- It guides the stem of a robot's contact bumper, and stops it at both ends of its 8 mm stroke.
- Datum: top of the chassis plate, on the centre line, at the two front screws. Distances run backwards and up.
- Plate: M4 screws from below, two at 0 and 12 mm either side, one at 68 mm on the centre line.
- Stem: plastic, 24 wide and 13 high, underside at 34. Its end stands at 117 when out.
- Stop screw in the stem's top: head 7 mm across, at 31.
- Return spring: 8 mm across, 23 long when fitted, axis at height 40.5, starting 12 mm inside the stem's end.
- Light barrier: two screws 19 mm apart, at 1, on a face at height 56. The stem's vane, 2.4 wide, comes back to 4.5 ahead of the datum.
- A push may land 104 mm off centre, up to 150 N. The stem must still slide.
- Room: 26 mm either side.
- Made 100 times a year.

An off-centre push can jam the stem like a drawer. It locks when friction exceeds guided length / (2 x offset). Dry plastic on plastic can reach 0.5, so I guide the stem over about 121 mm: 121/208 = 0.58. The channel has 0.3 mm of play all round.

At 100 a year a channel with legs and pockets is cheapest printed, in ABS. The roof is thick at the front, up to the height of 56 that the light barrier needs, and slopes down to 3.7 mm behind.

A slot in the roof catches the stop screw's head at the outer end of the stroke. The back wall stops the stem at the inner end and holds the spring in a 3 mm recess. A small groove at the mouth clears the vane.

Two front legs and one rear foot stand over the three screws, each with a sloping brace and a hole for a brass M4 insert.

CAD program (build123d, mm):

```python
"""Bumper guide. The stem's end stops on the back wall; the head of a screw in the roof's slot keeps it from coming out.
The brief's datum lies at x = 0, y = -165, z = 25 here; y runs backwards and z up."""

import math
from build123d import *

SIDES = (-1, 1)  # left and right as a visitor sees them
PLATE_T = 4
UNDERSIDE, INSERT_HOLE_L = 21, 9.5
FLOOR = UNDERSIDE + PLATE_T
STRIP_Z0 = 59
STRIP_Z1 = 72
STEM_W, STEM_END, STEM_PLAY, BUMP_TRAVEL, BUMP_STOP_Y = 24, -48, 0.3, 8, -134  # the stem is so long that a push on an end of the strip does not lock it in its guide
BUMP_GUIDE_W, BUMP_GUIDE_Y0, BUMP_GUIDE_Y1, BUMP_GUIDE_TOP, BUMP_FEET = 36, -171, STEM_END + 16, 81, [(-12, -165), (12, -165), (0, -97)]
BUMP_WALL, BUMP_ROOF_Y, BUMP_FOOT_L, BUMP_BRACE = 4, -115, 14, 28  # the guide's roof is thick as far as this, for switch and stop screw
BUMP_SPRING_D = 8
BUMP_FITTED = 23
BUMP_SPRING_Y = STEM_END - 12
BUMP_SWITCH_Y = -164
BUMP_SWITCH_SPAN = 19
CUT = Mode.SUBTRACT
Y = Vector(0, 1, 0)
Z = Vector(0, 0, 1)


def sin(a):
    return math.sin(math.radians(a))


def cos(a):
    return math.cos(math.radians(a))


def block(x0, x1, y0, y1, z0, z1):
    return Solid.make_box(abs(x1 - x0), abs(y1 - y0), abs(z1 - z0), Plane((min(x0, x1), min(y0, y1), min(z0, z1))))


def rod(d, at, way, length):
    return Solid.make_cylinder(d / 2, length, Plane(at, z_dir=way))


def facing(at, way):
    return Plane(at, z_dir=way).location


def rounded(corners):
    """A face from corners (x, y) or (x, y, radius)."""
    points, ends = [Vector(*c[:2]) for c in corners], []
    for k, (c, p) in enumerate(zip(corners, points)):
        a, b = (points[k - 1] - p).normalized(), (points[(k + 1) % len(points)] - p).normalized()
        r, half = c[2] if len(c) > 2 else 0, a.get_angle(b) / 2
        leg = r * cos(half) / sin(half)
        ends.append((p + a * leg, p + (a + b).normalized() * (r / sin(half) - r) if r else None, p + b * leg))
    edges = [Edge.make_three_point_arc(*e) for e in ends if e[1] is not None]
    edges += [Edge.make_line(e[2], f[0]) for e, f in zip(ends, ends[1:] + ends[:1]) if (e[2] - f[0]).length > 1e-6]
    face = Face(Wire(edges))
    return face if face.normal_at().Z > 0 else -face


def bore(d, places, depth, above=0):
    """Holes into the part being built, against the z of each place."""
    add([at * rod(d, (0, 0, above), -Z, depth + above) for at in places], mode=CUT)


def on_z(points, z, way=1):
    return [facing((x, y, z), Z * way) for x, y in points]


def twice(points):
    return [(s * x, y) for s in SIDES for x, y in points]


BUMP_SPRING, BUMP_SWITCH_SCREWS = facing((0, BUMP_SPRING_Y, (STRIP_Z0 + STRIP_Z1) / 2), Y), twice([(BUMP_SWITCH_SPAN / 2, BUMP_SWITCH_Y)])

half, room = BUMP_GUIDE_W / 2, STEM_W / 2 + STEM_PLAY
low, high, rear_foot, gap = STRIP_Z0 - BUMP_WALL, STRIP_Z1 + BUMP_WALL, BUMP_FEET[2][1] - BUMP_FOOT_L / 2, 2 * BUMP_FEET[1][0] - half
with BuildPart() as p:
    add(block(-half, half, BUMP_GUIDE_Y0, BUMP_GUIDE_Y1, low, BUMP_GUIDE_TOP))
    fillet(p.edges().filter_by(Axis.Y).group_by(Axis.Z)[-1], 3)
    extrude(Plane.YZ * rounded([(BUMP_ROOF_Y, BUMP_GUIDE_TOP), (BUMP_ROOF_Y + BUMP_GUIDE_TOP - high, high), (BUMP_GUIDE_Y1, high), (BUMP_GUIDE_Y1, BUMP_GUIDE_TOP)]), half, both=True, mode=CUT)
    for y in (BUMP_GUIDE_Y0, rear_foot):
        extrude(Plane.YZ * rounded([(y, FLOOR), (y + BUMP_FOOT_L, FLOOR), (y + BUMP_FOOT_L + BUMP_BRACE, low), (y, low)]), half, both=True)
    add(block(-gap, gap, BUMP_GUIDE_Y0, rear_foot, FLOOR, low), mode=CUT)  # a front leg for each screw
    add(block(-room, room, BUMP_GUIDE_Y0, STEM_END + BUMP_TRAVEL, STRIP_Z0 - STEM_PLAY, STRIP_Z1 + STEM_PLAY), mode=CUT)
    with BuildSketch(Plane((0, BUMP_STOP_Y + BUMP_TRAVEL / 2 + 0.5, BUMP_GUIDE_TOP))):
        SlotOverall(BUMP_TRAVEL + 8, 8, rotation=90)
    extrude(amount=STRIP_Z1 - BUMP_GUIDE_TOP, mode=CUT)
    add(block(-2.5, 2.5, BUMP_GUIDE_Y0, BUMP_GUIDE_Y0 + 3, STRIP_Z1, BUMP_GUIDE_TOP), mode=CUT)  # room for the vane
    bore(BUMP_SPRING_D + 0.6, [BUMP_SPRING], 0, BUMP_FITTED)
    bore(2.3, on_z(BUMP_SWITCH_SCREWS, BUMP_GUIDE_TOP), 7.5)
    bore(5, on_z(BUMP_FEET, FLOOR, -1), INSERT_HOLE_L)

result = p.part
```
